We need a piece that locks a fibre coupler into its frame: it clicks in from behind, holds against a 40 N rearward pull 3.1 off centre, and lets go when both sides are pressed by hand.

Datum: the coupler's centre, y forward, z up, mm. The coupler's nose is 12.2 wide. Flanges end at y 1.55; from there to y 4.5 the roof is sunk to z 4.45, and elsewhere it is at z 4.7, which nothing may pass. The nose's upper edges are rounded to 1.2 where the roof is sunk, and chamfered 0.3 wide by 0.6 high ahead of that. Two pads, 12.8 wide and within z ±2.6, start at y 11.8 and push rearward under load. The piece is put on from above.

The frame's opening is 13.2 wide. On each side, a seat facing forward lies at y 3.1, 4.2 high, with a rim at x ±7.5; ahead of it the side is open.

Indoor air, -40 to +75 C. Quantity: 500,000 a year.

There is about 0.5 mm between nose and opening on each side, and up to 29 N to carry. That calls for thin spring steel: 301 stainless strip, 0.2 thick, made in a progressive die and tumbled.

A bridge 2.85 wide lies in the sunk roof, 0.05 below the top. Two legs, 5.2 high, run from the flanges to 0.1 short of the pads and pinch the nose lightly. Square to the bridge, they would stand only 0.04 a side into the nose, which tolerances can use up, so each leg is bent 1.5 degrees further inward. Its lower edge then stands 0.19 into the nose, and still lands on the chamfer as the clip goes on. The model shows the clip free, as the die makes it; positions given here are those it takes on the nose.

A tab in each leg is rooted near the pads and points back, 7 long and bent out 8 degrees. Its tip stands at y 3.3, 0.2 ahead of the seat, and reaches x 7.25, inside the rim. In compression the 2.4 wide neck buckles at about 60 N with pinned ends; in 0.15 strip that would be only 26 N. Folding it through the opening strains it by over 0.4%, so the strip must be hard-rolled. The tab widens to 3.2 to spread its load on the seat.

The model, in OpenSCAD:

```openscad
// Spring clip. A bridge and two legs; a tab springs out of each leg, and its tip bears on the frame's collar.

$fn = 96;
eps = 0.01;

BODY_L = 29.2;
BODY_W = 12.8;
BODY_H = 9.4;
FRONT_W = 12.2;  // inside the frame, under the clip; two pads of the full width stop the clip's legs
FLANGE_L = 3.1;
MOUTH = BODY_L / 2;
TOP = BODY_H / 2;
FLANGE_Y = FLANGE_L / 2;
CLIP_Y1 = 11.7;
TAB_W = 3.2;
TAB_NECK = 2.4;
TAB_ROOT = 10.3;
TAB_SHOULDER = 8.8;
TAB_ANGLE = 8;
TAB_GAP = 0.4;
STRIP = 0.2;
BEND_R = 1.2;
CLIP_R = 0.3;
RECESS = 0.25;
CLIP_Y0 = FLANGE_Y;  // it lies against the flanges, where the collar drags it
BRIDGE_Y1 = 4.4;
LEG_Z = 2.6;
TAB_TIP = 3.3;
PINCH = 0.04;  // square to the bridge, a leg stands so far into the body
PRESET = 1.5;  // it is bent so many degrees further
CLIP_X = FRONT_W / 2 - PINCH;
CLIP_Z = TOP - RECESS;

// the window around the tab
y0 = TAB_TIP - TAB_GAP;
y1 = TAB_ROOT + TAB_GAP;
half = TAB_W / 2 + TAB_GAP;

function arc(centre, r, from, to) =
    let (n = ceil(abs(to - from) / 360 * $fn))
    [for (i = [0:n]) let (a = from + (to - from) * i / n) centre + r * [cos(a), sin(a)]];

// one half of the tab's outline, from the neck to the rounded tip
TAB = concat(
    [[y1 + eps, TAB_NECK / 2], [TAB_ROOT - TAB_GAP, TAB_NECK / 2], [TAB_SHOULDER, TAB_W / 2]],
    arc([TAB_TIP + CLIP_R, TAB_W / 2 - CLIP_R], CLIP_R, 90, 180)
);

module rounded_rect(size, r) {
    offset(r = r) offset(delta = -r) square(size, center = true);
}

// draws a side view, y to the right and z up, and extrudes it along x
module side_view(length, center = false) {
    rotate([90, 0, 90]) linear_extrude(length, center = center) children();
}

// the tab: a bent strip, trimmed to its outline
module tab() {
    end = [CLIP_X + TAB_ROOT * sin(TAB_ANGLE), TAB_ROOT - TAB_ROOT * cos(TAB_ANGLE)];
    outer_end = end + STRIP * [cos(TAB_ANGLE), sin(TAB_ANGLE)];
    bend = [CLIP_X + STRIP + BEND_R, TAB_ROOT + (BEND_R + STRIP) * tan(TAB_ANGLE / 2)];

    intersection() {
        linear_extrude(2 * TAB_W, center = true)
            polygon(concat(
                [[CLIP_X, CLIP_Y1]],
                arc(bend, BEND_R + STRIP, 180, 180 + TAB_ANGLE),
                [end, outer_end],
                arc(bend, BEND_R, 180 + TAB_ANGLE, 180),
                [[CLIP_X + STRIP, CLIP_Y1]]
            ));
        side_view(BODY_W)
            polygon(concat(TAB, [for (i = [len(TAB) - 1:-1:0]) [TAB[i][0], -TAB[i][1]]]));
    }
}

module leg() {
    side_view(2 * BODY_W, center = true)
        difference() {
            offset(r = CLIP_R) offset(delta = -CLIP_R)
                offset(r = -CLIP_R) offset(delta = CLIP_R)
                    polygon([
                        [CLIP_Y0, -LEG_Z], [CLIP_Y1, -LEG_Z], [CLIP_Y1, LEG_Z],
                        [BRIDGE_Y1, LEG_Z], [BRIDGE_Y1, BODY_H], [CLIP_Y0, BODY_H]
                    ]);
            translate([(y0 + y1) / 2, 0]) rounded_rect([y1 - y0, 2 * half], CLIP_R);
        }
}

// the bridge and the legs: a rounded tube, trimmed to the side view
module clip() {
    intersection() {
        translate([0, MOUTH, 0]) rotate([90, 0, 0])
            linear_extrude(MOUTH)
                difference() {
                    rounded_rect([2 * (CLIP_X + STRIP), 2 * (CLIP_Z + STRIP)], BEND_R + STRIP);
                    rounded_rect([2 * CLIP_X, 2 * CLIP_Z], BEND_R);
                }
        leg();
    }
    tab();
    mirror([1, 0, 0]) tab();
}

// the clip as the die makes it: below a cut through the bends, each leg is turned inward about the axis of its bend
bend_x = CLIP_X - BEND_R;
bend_z = CLIP_Z - BEND_R;

module below(overlap = 0) {
    translate([0, 0, CLIP_Z - BEND_R / 2 - BODY_H]) cube([BODY_W, BODY_L, BODY_H + overlap]);
}

module bent_leg() {
    intersection() {
        translate([bend_x, 0, bend_z]) rotate([0, PRESET, 0]) translate([-bend_x, 0, -bend_z]) clip();
        below(eps);
    }
}

union() {
    difference() {
        clip();
        below();
        mirror([1, 0, 0]) below();
    }
    bent_leg();
    mirror([1, 0, 0]) bent_leg();
}
```
